- Top cross rail at each end of a machine cabinet, between two corner posts of 40 mm square mild steel tube that stand 1,100 mm apart. It is flush with them outside and on top.
- Two doors hang below it. Positions are from the middle of the rail, and back from its outer face:
  - door pivots: M5 shoulder screws from below, at 532 mm to each side, 10 mm back
  - door catches: two M4 screws each from below, at 17.5 and 69.5 mm to each side, 30 mm back
  - roof sheet: one M4 screw from above, in the middle, 20 mm back
- Each catch holds its door with 60 N, so opening both at once pulls the rail outward with 120 N near its middle. The doors have 3 mm gaps.
- Indoors; 80 needed a year.

Seven screws have to hold in a rail whose ends are closed by the posts, so no nut can be put inside once the frame is welded. I therefore tap the holes straight into the tube wall. At 3 mm it gives an M5 screw nearly four turns and an M4 screw just over four, enough for door pivots and 60 N catches.

The rail is 40 mm square S235 tube, sawn to 1,100 mm, so it welds flush to posts of the same size. Treated as one load in the middle, the catches bend it by 120 x 1,100³ / (48 x 210,000 x 97,000) = 0.16 mm, which a 3 mm door gap doesn't notice.

The hole pattern is symmetrical about the middle, so one rail fits either end of the cabinet. The holes are drilled and tapped in a jig before welding. They also let out the air that the welding heats.

CAD program (CadQuery, mm):

```python
"""End head rail. The origin is in the middle of the tube, with x along the rail, y up and z outward; the outer face is z = 20."""

import cadquery as cq


def pair(half, about=0):
    """The two values that lie half to either side of about."""
    return (about - half, about + half)


DEPTH = 1180
TUBE, TUBE_R = 40, 4
TUBE_WALL = 3
INNER_Y = DEPTH / 2 - TUBE
DOOR_GAP = 3
PIVOT_IN = 15
PIVOT_DEPTH = 10
CATCH_IN = 42
CATCH_DEPTH = 30
CATCH_HOLES = 52


def square_tube(length):
    bore = TUBE - 2 * TUBE_WALL
    outside = cq.Workplane("XY").box(length, TUBE, TUBE).edges("|X").fillet(TUBE_R)
    inside = cq.Workplane("XY").box(length, bore, bore).edges("|X").fillet(TUBE_R - TUBE_WALL)
    return outside.cut(inside)


face = TUBE / 2

# Two doors meet at the middle of the rail, with their pivots at the outer ends
pivot_xs = pair(INNER_Y - DOOR_GAP - PIVOT_IN)
catch_x = DOOR_GAP / 2 + CATCH_IN
catch_xs = [hand * x for hand in (-1, 1) for x in pair(CATCH_HOLES / 2, catch_x)]

pivot_holes = (
    cq.Workplane("XZ", origin=(0, -face, 0))
    .pushPoints([(x, face - PIVOT_DEPTH) for x in pivot_xs])
    .circle(5 / 2)
    .extrude(-TUBE_WALL)
)
catch_holes = (
    cq.Workplane("XZ", origin=(0, -face, 0))
    .pushPoints([(x, face - CATCH_DEPTH) for x in catch_xs])
    .circle(4 / 2)
    .extrude(-TUBE_WALL)
)
roof_screw_hole = cq.Workplane("XZ", origin=(0, face, 0)).circle(4 / 2).extrude(TUBE_WALL)

result = square_tube(2 * INNER_Y).cut(pivot_holes).cut(catch_holes).cut(roof_screw_hole)
```
